Eight loose lines pass up through a robot's hollow elbow joint: two of 5 mm, three of 4 mm, one of 3 mm and two of 2 mm. Please design the guard that keeps them off the spinning drive.

Measure from the lower face of the first arm's web, on the elbow axis. The web is 9 mm thick, holds your part, and will be bored 0.05 mm over it. The reducer's input, bore 21 mm, spins from 10 to 60 mm. The rotor sleeve, bore 30 mm, follows up to 123.5 mm. Both reach 4,500 rpm and must never be touched. From 145 mm on, the lines turn off sideways.

A bought edge bush goes into each end. It lines the bore by 0.5 mm all round and stands 2 mm proud. Allow 10 N of side pull from the lines at the free end. The joint is dry and indoors. We need 50 a year.

The 21 mm spinning bore decides the diameter, because the lines need all the room they can get inside it. A 20 mm tube leaves 0.5 mm all round.

Held in only 9 mm of web with at most 0.07 mm of play, 0.02 mm of it from the tube's own tolerance, the tube can tilt by 0.07 / 9. At the far end of the narrow bore, 55.5 mm from the web's middle, that is 0.43 mm, so it still runs clear.

The wall is 1 mm. With the bush in place 17 mm stays open, and the eight lines fill 40% of that area. In aluminium 6061-T6 this section bends by only 0.03 mm at its free end under 10 N.

The length is 130 mm. Starting flush with the web's lower face, the tube ends 6.5 mm beyond the rotor sleeve, and its bush stays below the point where the lines turn off.

It is sawn from drawn tube 22 x 2, turned on a mandrel to 20 mm outside, +0 / -0.02 mm, and tumbled to take off the burrs. A 20 mm tube left as drawn won't do: it can be 0.1 mm over or under size, so that it would not enter the web, or would tilt by up to 0.93 mm and touch the spinning bore. The outside stays plain, so it can be bonded into the web.

CAD program (OpenSCAD, mm):

```openscad
// Elbow cable tube.

$fn = 96;

J2_TUBE = [20, 1, 130];

eps = 0.01;

d = J2_TUBE[0];
wall = J2_TUBE[1];
length = J2_TUBE[2];

module ring(inner, outer, z0, z1) {
    difference() {
        translate([0, 0, z0])
            cylinder(d = outer, h = z1 - z0);
        translate([0, 0, z0 - eps])
            cylinder(d = inner, h = z1 - z0 + 2 * eps);
    }
}

ring(d - 2 * wall, d, 0, length);
```
